Purge air at 0.3 bar enters a foundry motor through its side wall, and the bought elbow doesn't fit the port. Bridge the two; 1,500 a year.

The port is a G1/8 thread through a 5.9 mm aluminium wall. Its seat, z = 0, is a 15 mm spot face sunk about 1.2 mm below the flat around it. A copper ring, 10 × 14 × 1 mm, seals on the seat. The elbow has an M6 stud 5 mm long and needs a flat seat 11 mm across. Its barrel, 11.6 mm thick with its axis 5 mm above that seat, lies along the motor's side and must stay off it; its mouth is 34 mm from the stud's axis. The elbow's seat may be up to 20 mm out. Someone may catch the hose and pull with 50 N. Spray and metal dust all round, 112 °C.

Brass seals well, resists the spray and cuts fast, and hexagon bar brings the spanner flats with it. The adapter is therefore turned from 14 mm hexagon bar and painted.

The G1/8 thread is 7.5 mm long, with an 8.4 mm relief under the shoulder so that it pulls down fully on the ring. It fills the thin wall.

The hexagon measures 16.2 mm over its corners and would foul the 15 mm spot face. A round collar of 13.6 mm, 3 mm high, sits in there instead and lifts the flats above the surface. The hexagon adds 7.5 mm, room for a spanner and for an M6 thread 8 mm deep. The elbow's barrel then clears the motor's side by about 9 mm. A 5 mm bore carries the air.

A 50 N pull at the elbow's mouth is worst when it is square to the line from there to the relief, 38 mm long. At the relief it bends the tube to 1,900 / 51 = 37 MPa.

The model, in CadQuery:

```python
"""Air adapter. z = 0 is the shoulder that lies on the copper ring, 1 mm out from the port's seat; +z points away from the motor."""

import math

import cadquery as cq

AIR_THREAD = 9.73
ADAPTER_HEX = 14
ADAPTER_HEX_L = 7.5
ADAPTER_COLLAR = 3
ADAPTER_THREAD_L, ADAPTER_TAP = 7.5, 8
ELBOW_THREAD = 6
PITCH = {3: 0.5, 4: 0.7, 5: 0.8, 6: 1, 8: 1.25, 12: 1.5, 16: 1.5}


def tap_drill(size):
    return round(size - PITCH[size] + 0.01, 1)


ADAPTER_L = ADAPTER_COLLAR + ADAPTER_HEX_L
RELIEF_FLOOR, RELIEF_START, RELIEF_WIDTH = 8.4, -1.5, 1.5
ADAPTER_OUTSIDE = [
    (AIR_THREAD / 2 - 0.6, -ADAPTER_THREAD_L),
    (AIR_THREAD / 2, -ADAPTER_THREAD_L + 0.6),
    (AIR_THREAD / 2, RELIEF_START),
    (RELIEF_FLOOR / 2, RELIEF_START),
    (RELIEF_FLOOR / 2, RELIEF_START + RELIEF_WIDTH),
    (ADAPTER_HEX / 2 - 0.2, 0),
    (ADAPTER_HEX / 2 - 0.2, ADAPTER_COLLAR),
    (ADAPTER_HEX / 2 + 1.3, ADAPTER_COLLAR + 0.9),
    (ADAPTER_HEX / 2 + 1.3, ADAPTER_L - 0.9),
    (ADAPTER_HEX / 2 - 0.2, ADAPTER_L),
]

turned = (
    cq.Workplane("XZ")
    .polyline([(0, -ADAPTER_THREAD_L), *ADAPTER_OUTSIDE, (0, ADAPTER_L)])
    .close()
    .revolve(360, (0, 0, 0), (0, 1, 0))
)

adapter = (
    cq.Workplane("XY", origin=(0, 0, -ADAPTER_THREAD_L))
    .polygon(6, ADAPTER_HEX / math.cos(math.pi / 6))
    .extrude(ADAPTER_THREAD_L + ADAPTER_L)
    .intersect(turned)
    .faces(">Z")
    .workplane(origin=(0, 0, ADAPTER_L))
    .cboreHole(tap_drill(ELBOW_THREAD), ELBOW_THREAD, ADAPTER_TAP)
)

result = adapter
```
